On a reclining garden chair, this frame carries the lower end of a laced sling and swings about the sitter's knees. Its two sides are 512 mm apart between centres and joined by a bar under the heels; measured along each side from that bar's axis, a wavy lacing wire is welded inside from 102 to 462 mm, a knee bracket for 22 mm tube, its pivot 31 mm off the tube's axis, is welded on from 470 to 506 mm, and an 8 mm bolt across the chair joins the armrest at 659 mm, with its screwed end toward the sitter, where it must not stand out past the tube's inner face. The sitter's lower legs load it with up to 150 N, 350 mm from the knee pivot, and each arm bolt with up to 0.7 kN along the tube; it lives outdoors, and 100,000 are made a year.

Half the leg load on its lever gives 75 N × 0.35 m = 26 N m a side, and the arm's pull, 31 mm off the knee pivot, up to 22 N m more. The bracket sets a 22 mm tube; in S355 a wall of only 0.8 mm has 0.27 cm³ and sees about 175 MPa, so the thin wall saves weight where strength isn't short.

The frame is one CNC-bent U with 75 mm corners and a gentle 9.5° kink 366 mm up each side. Its tops are pressed flat for 36 mm and pierced 8.4 mm, 12 mm from the end. The flat is 1.6 mm thick and lies on the tube's centre line, so the bolt's screw has about 10 mm of depth to sit in before it reaches the tube's inner face. Bearing there is 700 N / (8 × 1.6) = 55 MPa. A 3 mm hole drains the heel bar, and the finished weldment is powder coated.

The model, in FreeCAD:

```python
"""Leg rest."""

from math import pi, sin, tan

import FreeCAD as App
import Part
from FreeCAD import Vector

TUBE = 22
THIN_WALL = 0.8
CORNER_R, KINK_R = 75, 900
LEG_Y, FRAME_Y = 297, 256  # half widths of the legs, and of seat, back and leg rest: 19 is left for a finger where they cross
BIG_HOLE = 8.4
PAST_PIN = 12  # a tube's end beyond its pivot
REST_ARM = 149
REST_THIGH = 144
REST_KINK = 9.5
REST_SHIN = 366
REST_FLAT = 36
DRAIN = 3


def at(along=0, off=0, turn=0, y=0):
    """A place in a member's side view: along it, off its axis, and turned from +x toward +z."""
    return App.Placement(Vector(along, y, off), App.Rotation(Vector(0, 1, 0), -turn))


REST_BEND = at(REST_SHIN, turn=-REST_KINK)


def u_frame(half, side, radii):
    """Corners and bend radii of a U. side: places from one open end to the cross bar."""
    corners = [(p * at(y=-half)).Base for p in side] + [(p * at(y=half)).Base for p in side[::-1]]
    return corners, radii + radii[::-1]


REST_TOP = REST_BEND * at(REST_THIGH + REST_ARM)


def centre_line(corners, radii):
    edges = []
    start = corners[0]
    for before, corner, after, r in zip(corners, corners[1:], corners[2:], radii):
        back = (before - corner).normalize()
        ahead = (after - corner).normalize()
        half_angle = back.getAngle(ahead) / 2
        setback = r / tan(half_angle)
        arc_start = corner + back * setback
        arc_middle = corner + (back + ahead).normalize() * (r / sin(half_angle) - r)
        arc_end = corner + ahead * setback
        edges.append(Part.LineSegment(start, arc_start).toShape())
        edges.append(Part.Arc(arc_start, arc_middle, arc_end).toShape())
        start = arc_end
    edges.append(Part.LineSegment(start, corners[-1]).toShape())
    return Part.Wire(edges)


def bent(corners, radii, d, wall):
    """Tube along rounded corners."""
    path = centre_line(corners, radii)

    def rod(radius):
        profile = Part.Wire(Part.Circle(corners[0], corners[1] - corners[0], radius).toShape())
        return path.makePipeShell([profile], True, False)

    return rod(d / 2).cut(rod(d / 2 - wall))


def flat_width(d):
    return pi * (d - THIN_WALL) / 2 + THIN_WALL


def slot(x, length, width):
    """Outline of a slot across x, its length along z."""
    r = width / 2
    h = length / 2 - r
    p1, p2 = Vector(x, -r, -h), Vector(x, -r, h)
    p3, p4 = Vector(x, r, h), Vector(x, r, -h)
    return Part.Wire([
        Part.LineSegment(p1, p2).toShape(),
        Part.Arc(p2, Vector(x, 0, h + r), p3).toShape(),
        Part.LineSegment(p3, p4).toShape(),
        Part.Arc(p4, Vector(x, 0, -h - r), p1).toShape(),
    ])


def flat_end(d, length):
    """A tube's end at x = 0, pressed shut along y; it is round again 1.2 d beyond the flat."""

    def transition(inset):
        flat = slot(-length, flat_width(d) - 2 * inset, 2 * THIN_WALL - 2 * inset)
        round_again = slot(-length - 1.2 * d, d - 0.02 - 2 * inset, d - 0.1 - 2 * inset)
        return Part.makeLoft([flat, round_again], True, True)

    pressed = Part.Face(slot(0, flat_width(d), 2 * THIN_WALL)).extrude(Vector(-length, 0, 0))
    return pressed.fuse(transition(0)).cut(transition(THIN_WALL - 0.1))


round_end = REST_TOP * at(PAST_PIN - REST_FLAT - 1.2 * TUBE)
frame = bent(*u_frame(FRAME_Y, [round_end, REST_BEND, at()], [KINK_R, CORNER_R]), TUBE, THIN_WALL)
for y in (-FRAME_Y, FRAME_Y):
    end = flat_end(TUBE, REST_FLAT)
    end.Placement = REST_TOP * at(PAST_PIN, y=y)
    frame = frame.fuse(end)

pivot_hole = Part.makeCylinder(BIG_HOLE / 2, 2 * LEG_Y, REST_TOP.Base - Vector(0, LEG_Y, 0), Vector(0, 1, 0))
drain_hole = Part.makeCylinder(DRAIN / 2, TUBE, Vector(0, 0, 0), Vector(-1, 0, 0))

result = frame.cut(pivot_hole).cut(drain_hole)
Part.show(result)
```
